- Carries a robot's outer link on the elbow bearings and joins it to the drive pulley below.
- Datum: the lower end face, z = 0.
- z 4 to 56: two angular-contact bearings, bore 75 mm, and their spacer. The pulley pushes the stack upward; it has a Ø75.04 recess for the lowest 4 mm.
- Pulley joint: six M6 on Ø60 at 30°, 90° and so on; Ø6 dowel on Ø60 at 0°.
- z 67 to 70: the link's recess, Ø90. Link joint: six M6 on Ø70 at 30°, 90° and so on, reaching 9 mm in; Ø6 dowel on Ø70 at 180°.
- A cable bundle needs a Ø46 way through.
- Loads: about 85 N m of steady tipping, 250 N m of torque, some 580 N m in a crash.
- Number needed: 400 a year.

Everything here is round and has to run true, so I turn it from C45 bar and grind the journal. The journal is Ø75 and 56 mm long: 52 for the bearing stack and 4 to centre the pulley. Above it an Ø84 step stops the upper inner ring.

The flange is Ø89.85 x 10 mm, and its top 3 mm enter the link's recess. The link's screws sit on Ø70, where their holes would reach the journal's surface if they went deeper. So the threads are 11 mm deep and the drilled cores end at 13.5 mm, 0.5 mm above the journal. Below, the Ø60 circle leaves 4 mm to the cable bore and 4.5 mm to the journal.

At 9 kN a screw and a friction of 0.15, the upper joint holds 283 N m. In a crash its dowel takes the rest, about 8.5 kN; the dowels of both joints should then be inspected.

CAD program (OpenSCAD, mm):

```openscad
// Elbow shaft.

$fn = 96;
eps = 0.01;

LEAD = 0.5;  // lead-in chamfer of seats, spigots and shaft ends
BORE_LEAD = 1;
PILOT_SLIP = 0.15;
SCREW = 6;
PITCH = 1;
DOWEL = 6;
DOWEL_HOLE = 6.5;

SHAFT_BEARING_BORE = 75;
SHAFT_SHOULDER = 84;
CABLE_BORE = 46;
PILOT = 4;
END_BOLT_R = 30;
DRUM_W = 26;
ELBOW_BOSS = 3;
BAND_Z = 957;
CARTRIDGE_Z = BAND_Z + DRUM_W + ELBOW_BOSS;
CARTRIDGE_H = 52;
ELBOW_FLANGE_D = 90;
ELBOW_FLANGE_T = 10;
ELBOW_PILOT = 3;
ELBOW_BOLT_R = 35;
OUTER_Z = 1049;

END_SCREW_DEPTH = 13;
ELBOW_SCREW_DEPTH = 11;
ELBOW_SHAFT_Z = CARTRIDGE_Z - PILOT;
ELBOW_SHAFT_L = OUTER_Z + ELBOW_PILOT - ELBOW_SHAFT_Z;

module around(radius, count, first = 0) {
    for (k = [0 : count - 1])
        rotate([0, 0, first + 360 * k / count])
            translate([radius, 0, 0])
                children();
}

// Holes go down from a mouth at z = 0.
module tapped(d, depth) {
    core_depth = depth + 2.5 * PITCH;
    translate([0, 0, -depth])
        cylinder(d = d, h = depth + eps);
    translate([0, 0, -core_depth])
        cylinder(d = d - PITCH, h = core_depth + eps);
}

module reamed(d, depth) {
    r = d / 2;
    rotate_extrude()
        polygon([[0, -depth], [r, -depth], [r, -0.3], [r + 0.3, 0], [r + 0.3, eps], [0, eps]]);
}

module shaft_body() {
    bore = CABLE_BORE / 2;
    seat = SHAFT_BEARING_BORE / 2;
    shoulder = SHAFT_SHOULDER / 2;
    flange = (ELBOW_FLANGE_D - PILOT_SLIP) / 2;
    shoulder_z = PILOT + CARTRIDGE_H;
    flange_z = ELBOW_SHAFT_L - ELBOW_FLANGE_T;

    rotate_extrude($fn = 240)
        polygon([
            [bore, LEAD], [bore + LEAD, 0],
            [seat - LEAD, 0], [seat, LEAD],
            [seat, shoulder_z],
            [shoulder - LEAD, shoulder_z], [shoulder, shoulder_z + LEAD],
            [shoulder, flange_z],
            [flange - LEAD, flange_z], [flange, flange_z + LEAD],
            [flange, ELBOW_SHAFT_L - LEAD], [flange - LEAD, ELBOW_SHAFT_L],
            [bore + BORE_LEAD, ELBOW_SHAFT_L], [bore, ELBOW_SHAFT_L - BORE_LEAD]
        ]);
}

module end_holes() {
    mirror([0, 0, 1]) {
        around(END_BOLT_R, 6, 30) tapped(SCREW, END_SCREW_DEPTH);
        around(END_BOLT_R, 1) reamed(DOWEL, DOWEL_HOLE);
    }
}

module elbow_holes() {
    translate([0, 0, ELBOW_SHAFT_L]) {
        around(ELBOW_BOLT_R, 6, 30) tapped(SCREW, ELBOW_SCREW_DEPTH);
        around(ELBOW_BOLT_R, 1, 180) reamed(DOWEL, DOWEL_HOLE);
    }
}

difference() {
    shaft_body();
    end_holes();
    elbow_holes();
}
```
